- Purpose: carries the front wheel axle of a rubber track and moves lengthwise to tension it.
- Datum: the mouth of a fixed guide with a 31 × 31 square bore, 159 deep. The tension screw's nut takes up the last 16, which leaves 143 for the part and its plug.
- With the track tight, the axle lies 140 ahead of the mouth and 35 below the guide's axis.
- Two 6 mm hanger plates carry the axle. They are welded underneath, from 15 ahead of the axle to 44 behind it, within 12 of the centre line.
- A tension screw pushes from behind, on a 5 mm end plug whose rear face lies 93 inside the mouth. The part must go in 50 further to release the track.
- Load: 1.4 kN upward at the axle. The axle must not twist out of level.
- Mud and water get in.
- Yearly need: 800, two on each mower.

A round bar would need a key to keep the axle level. A square tube in a square guide needs none, and gives the hangers a flat face to weld to. It is standard 30 × 30 × 2 tube in S235, sawn to length.

It has 0.5 mm of play a side in the 31 mm bore, so it still slides with paint and some dirt on it.

The length follows from its two ends. It reaches 15 ahead of the axle, to the hangers' front edge, and back to the plug, 88 inside the mouth: 155 + 88 = 243 mm.

At the mouth it bends with 1.4 kN × 140 = 196 N m. The section modulus is about 1,865 mm³, so the stress is 105 MPa against a yield of 235.

The model, in build123d:

```python
"""Slide. It runs rearward along z from its front end at z = 0; with the track tight, the guide's mouth is at z = 155.

WHEEL_Y and SLIDE_END are places along the mower, where the mouth is at -200 and rearward is positive.
"""

from build123d import *

WHEEL_Y = (-340, -96, 123, 340)
TUBE_WALL = 2
TUBE_R = 3
SLIDE_W = 30
SLIDE_END = -107
PLUG_T = 5
SLIDE_L = SLIDE_END - PLUG_T - WHEEL_Y[0] + SLIDE_W / 2
w = SLIDE_W
h = SLIDE_W
wall = TUBE_WALL
length = SLIDE_L

with BuildPart() as tube:
    with BuildSketch():
        RectangleRounded(w, h, TUBE_R)
        RectangleRounded(w - 2 * wall, h - 2 * wall, TUBE_R - wall, mode=Mode.SUBTRACT)
    extrude(amount=length)

result = tube.part
```
